This rotating table carries a vertical hydrophone pole above a tank. All positions are from the turning axis.

- It sits on a slewing ring whose 16 M10 screws come from below on a 460 mm circle.
- The pole is 80 mm square and slides through the table. Its side rails reach x = ±57.5 mm. Its rack reaches y = 76 mm, between x = −40 and −16 mm.
- The pole's guide head stands on four M8 screws at x = ±80 mm, y = −25 and 35 mm.
- If the pole is raised too far, a rubber buffer on its foot, 50 mm across, strikes the table from below at x = 20 mm, y = 74 mm. The lift drive can press it there with up to 5 kN.
- A junction box, 180 × 130 mm, needs a place on top.
- At 135°, a fixed sensor looks inward from 325 mm radius. It must see a home mark 3 mm away and nothing else nearer than 10 mm.

Pole, head and device weigh about 260 kg. One table is built a year.

The sensor allows a disc of 315 mm radius at most, and I use all of it: 630 mm diameter. This covers the ring and leaves room for the box beside the pole. The home mark is a tab 50 mm wide that stands 7 mm out of the rim, so it is cut with the outline and cannot shift.

The pole passes through a 124 × 96 mm window, 4.5 mm clear of its rails, with a notch for the rack. Keeping the notch narrow leaves solid plate beside it for the foot's buffer, which lands 3 mm from the notch and 1 mm from the window.

I take S355, laser-cut and ground on both sides to 14 mm, because the ring and the guide head both need a flat seat. Half the load, 1.3 kN, acts 150 mm inside the screw circle. Across the window about 325 mm of plate remains within that circle, so the stress is near 18 MPa. The buffer's 5 kN, between head screws 160 mm apart, gives 200 N m at most; the 180 mm of plate beside the window takes this at about 34 MPa. The 14 mm also gives the M10 screws enough thread. The box and its earth lead have three M6 threads.

CAD program (CadQuery, mm):

```python
"""Light table."""

import math
import cadquery as cq

BOTH = (-1, 1)
CLEAR = {3: 3.2, 4: 4.5, 5: 5.5, 6: 6.6, 8: 9, 10: 11, 12: 13.5, 16: 17.5, 18: 18.5, 20: 22, 24: 26}
GROUND = 0.5
RAIL_20 = dict(top=30)
LIGHT_RING = dict(outer=460, screw=10, screws=16)
LIGHT_DECK = dict(home=135)
HOME_TAB = (50, 7)  # its switch has a short range, and does not sense the table's rim behind it
LIGHT_TABLE = dict(d=630, thick=15 - 2 * GROUND, box=(-20, -180))
POLE = dict(side=80, window=(124, 96), notch=((-48, -8), (0, 82)))
CHEEK_THICK = 20
CHEEK_FEET = (-25, 35)
CHEEK_X = POLE["side"] / 2 + RAIL_20["top"]
BOX = dict(mounts=(80, 150))
EARTH = (0, 130)


def polar(radius, angle):
    return radius * math.cos(math.radians(angle)), radius * math.sin(math.radians(angle))


def bolt_circle(d, count, x=0, y=0, start=0.5):
    return [(x + u, y + v) for u, v in (polar(d / 2, (k + start) * 360 / count) for k in range(count))]


def patch(x, y, radius, thick):
    """A block with rounded corners between two x and two y."""
    return (
        cq.Workplane("XY")
        .center(sum(x) / 2, sum(y) / 2)
        .rect(x[1] - x[0], y[1] - y[0])
        .extrude(thick)
        .edges("|Z")
        .fillet(radius)
    )


def box_seat(x, y):
    """The tapped holes for a junction box, turned by 90 degrees, and for its earth screw."""
    u, v = BOX["mounts"]
    screws = [(x - side * v / 2, y + side * u / 2) for side in BOTH]
    return [*screws, (x - EARTH[1], y + EARTH[0])]


def cheek_feet():
    return [(side * (CHEEK_X + CHEEK_THICK / 2), y) for side in BOTH for y in CHEEK_FEET]


def pole_seat(thick):
    """The window for a pole, with a notch for its rack; the foot's buffer lands beside the notch."""
    length, width = POLE["window"]
    window = patch((-length / 2, length / 2), (-width / 2, width / 2), 10, thick)
    return window.union(patch(*POLE["notch"], 6, thick))


def table_outline(table, home):
    width, proud = HOME_TAB
    tab = (
        cq.Workplane("XY")
        .rect(table["d"] / 2 + proud, width, centered=(False, True))
        .extrude(table["thick"])
        .rotate((0, 0, 0), (0, 0, 1), home)
    )
    return cq.Workplane("XY").circle(table["d"] / 2).extrude(table["thick"]).union(tab)


result = (
    table_outline(LIGHT_TABLE, LIGHT_DECK["home"])
    .cut(pole_seat(LIGHT_TABLE["thick"]))
    .pushPoints(cheek_feet())
    .circle(CLEAR[8] / 2)
    .cutThruAll()
    .pushPoints(bolt_circle(LIGHT_RING["outer"], LIGHT_RING["screws"]))
    .circle(LIGHT_RING["screw"] / 2)
    .cutThruAll()
    .pushPoints(box_seat(*LIGHT_TABLE["box"]))
    .circle(6 / 2)
    .cutThruAll()
)
```
